The encoder cable of a servo motor plugs in here. The box carries the receptacle, turns four wires down into the motor and keeps coolant out. Datum: middle of the foot, x toward the shaft end, z up.

- Seat: flat, 27 along x by 30 wide, with a 1 mm gasket squeezed to 0.8. M4 threads, 9 deep, at (9.5, ±10.5) and (-9, ±10.5). All screws go in from above.
- Wire hole in the seat: 12 across, at (3.5, 0).
- Receptacle: faces +x, its centre 23 up; flange 25.4 square, M3 screws on an 18.26 square; behind the flange a shell 15.9 across and solder cups reach 10 back.
- The motor's body lies 11 below the seat in front of it, so the box may overhang.
- Hand forces from the threaded plug.
- IP65, oil and coolant; 2,500 a year.

If the receptacle sat at the seat's front edge, its cups would end right over the wire hole. I let the box overhang to x = 28, which leaves about 15 mm for the wires to turn down.

It is A380, pressure die cast with walls of about 3 mm; a slide cores the receptacle's hole. Foot and receptacle face are milled flat for their gaskets. The nose is solid round the 16.5 bore, so the M3 threads can be 7.5 deep.

The box is 26.5 wide and 36 high, with a sloping back. The two rear screws stand on the foot in grooves open to the top. The front two lie under the box itself, so long M4 screws run through its full height in posts, with heads sunk 4 mm in the roof. The wall between those seats and the inside is down to about 1.7 mm. Lower down it is thinner still: the slide's hole cuts into both posts and leaves about 1.2 mm beside the screw holes, which coolant can enter past the heads. Before the die is cut, the slide must be stepped down to 12 across from x = 17 inward; that leaves over 2 mm there, and the wires still pass.

The model, in FreeCAD:

```python
"""Signal box."""

import math
import FreeCAD as App
import Part
from FreeCAD import Vector

DRAFT, CORE_DRAFT = 1, 2  # degrees: on walls, posts and room; on foot and slide
DIE_STOCK = 0.5
PITCH = {3: 0.5, 4: 0.7, 5: 0.8, 8: 1.25}
CLEAR = {3: 3.4, 4: 4.5, 5: 5.5, 8: 9}
SINK = {4: (8, 4.4), 5: (10, 5.5), 8: (14, 9)}
HEAD = {4: (7, 3), 5: (8.5, 4), 8: (13, 6)}
POINT = 140  # drill point


def four(x, y):
    return [(x, y), (-x, y), (-x, -y), (x, -y)]


def lean(length, angle=DRAFT):
    return length * math.tan(math.radians(angle))


DUCT_W = 30
DUCT_L = 27
BOX_WALL, BOX_EDGE_R, BOX_RIDGE_R = 3, 1.5, 5
SIGNAL_FOOT_T, SIGNAL_FRONT, SIGNAL_REAR, SIGNAL_W, SIGNAL_H, SIGNAL_CLIP, SIGNAL_SLOPE = 5, 28, -11, 26.5, 36, 8, 1.5
SIGNAL_AXIS, SIGNAL_BORE, SIGNAL_CHIN = 23, 16.5, 10
SIGNAL_LONG = [(9.5, 10.5), (9.5, -10.5)]
SIGNAL_POST_R = 5.75  # inside the box, round the long screws and the seats of their heads
SIGNAL_SHORT = [(-9, 10.5), (-9, -10.5)]
SHELL_10 = (25.4, 2.5, 18.26, 15.9, 1.06, 14.3, 15.9, 6)  # 5/8-24 UNEF

UP, DOWN = Vector(0, 0, 1), Vector(0, 0, -1)
INWARD = Vector(-1, 0, 0)  # from the front face into the box


def drafted_disc(d, at, start, end, angle=DRAFT):
    """The disc at z = start, carried to z = end and narrowing by the draft."""
    length = abs(end - start)
    return Part.makeCone(d / 2, d / 2 - lean(length, angle), length, Vector(*at, start), UP if end > start else DOWN)


def oblong(w, h, r, z):
    """Outline of a rectangle with rounded corners."""
    x, y = w / 2, h / 2
    a, b = x - r, y - r
    k = r * math.sqrt(0.5)

    def line(p, q):
        return Part.LineSegment(Vector(*p, z), Vector(*q, z)).toShape()

    def arc(p, q, s):
        return Part.Arc(Vector(*p, z), Vector(*q, z), Vector(*s, z)).toShape()

    return Part.Wire([
        line((-a, -y), (a, -y)),
        arc((a, -y), (a + k, -b - k), (x, -b)),
        line((x, -b), (x, b)),
        arc((x, b), (a + k, b + k), (a, y)),
        line((a, y), (-a, y)),
        arc((-a, y), (-a - k, b + k), (-x, b)),
        line((-x, b), (-x, -b)),
        arc((-x, -b), (-a - k, -b - k), (-a, -y)),
    ])


def prism(section):
    """A section (x, z) carried across the whole width."""
    points = [Vector(x, -DUCT_W, z) for x, z in section]
    return Part.Face(Part.makePolygon(points + points[:1])).extrude(Vector(0, 2 * DUCT_W, 0))


def tip(d):
    return d / 2 / math.tan(math.radians(POINT / 2))


def drill_depth(d, depth):
    return depth + 3 * PITCH[d]


def tapped(d, depth, at):
    """A blind tapped hole in the front face, with its drilled run-out."""
    core, end = d - PITCH[d], drill_depth(d, depth)

    def below(length):
        return at + INWARD * length

    return [
        Part.makeCone(d / 2 + 0.2, d / 2, 0.2, at, INWARD),
        Part.makeCylinder(d / 2, depth - 0.2, below(0.2), INWARD),
        Part.makeCylinder(core / 2, end - depth, below(depth), INWARD),
        Part.makeCone(core / 2, 0, tip(core), below(end), INWARD),
    ]


def shell_holes(shell):
    return four(shell[2] / 2, shell[2] / 2)


SHELL_TAP = 7.5


def box_plan(front, rear, width, clip, z):
    half = [(front, width / 2), (rear + clip, width / 2), (rear, width / 2 - clip)]
    points = [Vector(x, y, z) for x, y in half + [(x, -y) for x, y in reversed(half)]]
    return Part.makePolygon(points + points[:1])


def drafted_box(front, rear, width, clip, start, end):
    """The plan at z = start, carried up to z = end and narrowing by the draft."""
    d = lean(end - start)
    top = box_plan(front - d, rear + d, width - 2 * d, clip - (2 - math.sqrt(2)) * d, end)
    return Part.makeLoft([box_plan(front, rear, width, clip, start), top], True, True)


def above_roof(x, z):
    """The space over the sloping back, which leaves the top at x."""
    return prism([(x - 30, z - 30), (x + 10, z + 10), (x - 30, z + 10)])


SIGNAL_BORE_L = 25
SIGNAL_SINK = 4
SIGNAL_NECK = DUCT_L / 2 + 0.3  # front of the neck, under the chin


def signal_box_chin():
    """Section of the space under the box's overhang."""
    return [(SIGNAL_NECK, SIGNAL_FOOT_T), (SIGNAL_NECK + 1.5, SIGNAL_CHIN), (SIGNAL_FRONT + 30, SIGNAL_CHIN), (SIGNAL_FRONT + 30, SIGNAL_FOOT_T - 1), (SIGNAL_NECK, SIGNAL_FOOT_T - 1)]


def signal_box_room():
    top = SIGNAL_H - BOX_WALL
    room = drafted_box(SIGNAL_NECK - BOX_WALL, SIGNAL_REAR + BOX_WALL, SIGNAL_W - 2 * BOX_WALL, SIGNAL_CLIP - 0.5, -DIE_STOCK, top)
    for at in SIGNAL_LONG:
        # the posts widen upward as the room narrows
        room = room.cut(drafted_disc(2 * SIGNAL_POST_R, at, -DIE_STOCK, top, -DRAFT))
    shift = BOX_WALL * math.sqrt(0.5)
    return room.cut(above_roof(SIGNAL_SLOPE + shift, SIGNAL_H - shift))


def signal_box_casting():
    rise = SIGNAL_H - SIGNAL_FOOT_T
    casting = drafted_box(SIGNAL_FRONT + DIE_STOCK + lean(rise), SIGNAL_REAR, SIGNAL_W, SIGNAL_CLIP, SIGNAL_FOOT_T, SIGNAL_H)
    casting = casting.cut(above_roof(SIGNAL_SLOPE, SIGNAL_H))

    ridge = [e for e in casting.Edges if e.CenterOfMass.distanceToPoint(Vector(SIGNAL_SLOPE, 0, SIGNAL_H)) < 0.01]
    casting = casting.makeFillet(BOX_RIDGE_R, ridge)

    # The sharp edges above the foot and behind the front face
    edges = []
    for e in casting.Edges:
        c = e.CenterOfMass
        on_ridge = abs(c.y) < 0.01 and c.z > SIGNAL_H - BOX_RIDGE_R
        if c.z > SIGNAL_FOOT_T + 1 and c.x < SIGNAL_FRONT and not on_ridge:
            edges.append(e)
    casting = casting.makeFillet(BOX_EDGE_R, edges)

    for at in SIGNAL_LONG:
        casting = casting.fuse(drafted_disc(HEAD[4][0] + 1, at, SIGNAL_FOOT_T, SIGNAL_H - SIGNAL_SINK)).removeSplitter()
        casting = casting.cut(drafted_disc(SINK[4][0] + 1.5, at, SIGNAL_H, SIGNAL_H - SIGNAL_SINK, 3))
    for at in SIGNAL_SHORT:
        casting = casting.cut(drafted_disc(SINK[4][0] + 2 * lean(rise), at, SIGNAL_H, SIGNAL_FOOT_T))
    casting = casting.cut(prism(signal_box_chin()))

    d = lean(SIGNAL_FOOT_T + DIE_STOCK, CORE_DRAFT)
    foot = Part.makeLoft([oblong(DUCT_L, DUCT_W, 3, SIGNAL_FOOT_T), oblong(DUCT_L - 2 * d, DUCT_W - 2 * d, 3 - d, -DIE_STOCK)], True, True)
    casting = casting.fuse(foot).removeSplitter()
    casting = casting.cut(signal_box_room())

    # The slide that cores the receptacle's hole
    r = SIGNAL_BORE / 2 - DIE_STOCK
    depth = SIGNAL_BORE_L + 1
    length = depth + DIE_STOCK + 1
    side_core = Part.makeCone(r, r - lean(depth, CORE_DRAFT), length, Vector(SIGNAL_FRONT + 2 + DIE_STOCK, 0, SIGNAL_AXIS), INWARD)
    return casting.cut(side_core)


# Machined flat under the foot and on the front face
box = signal_box_casting().common(Part.makeBox(SIGNAL_FRONT + 20, 40, SIGNAL_H + 4, Vector(-20, -20, 0)))

for x, y in SIGNAL_LONG:
    box = box.cut(Part.makeCylinder(CLEAR[4] / 2, SIGNAL_H, Vector(x, y, 0)))
for x, y in SIGNAL_SHORT:
    box = box.cut(Part.makeCylinder(CLEAR[4] / 2, SIGNAL_FOOT_T, Vector(x, y, 0)))
box = box.cut(Part.makeCylinder(SIGNAL_BORE / 2, SHELL_10[7] + 1, Vector(SIGNAL_FRONT, 0, SIGNAL_AXIS), INWARD))
for y, z in shell_holes(SHELL_10):
    box = box.cut(tapped(3, SHELL_TAP, Vector(SIGNAL_FRONT, y, SIGNAL_AXIS + z)))

result = box.removeSplitter()
Part.show(result)
```
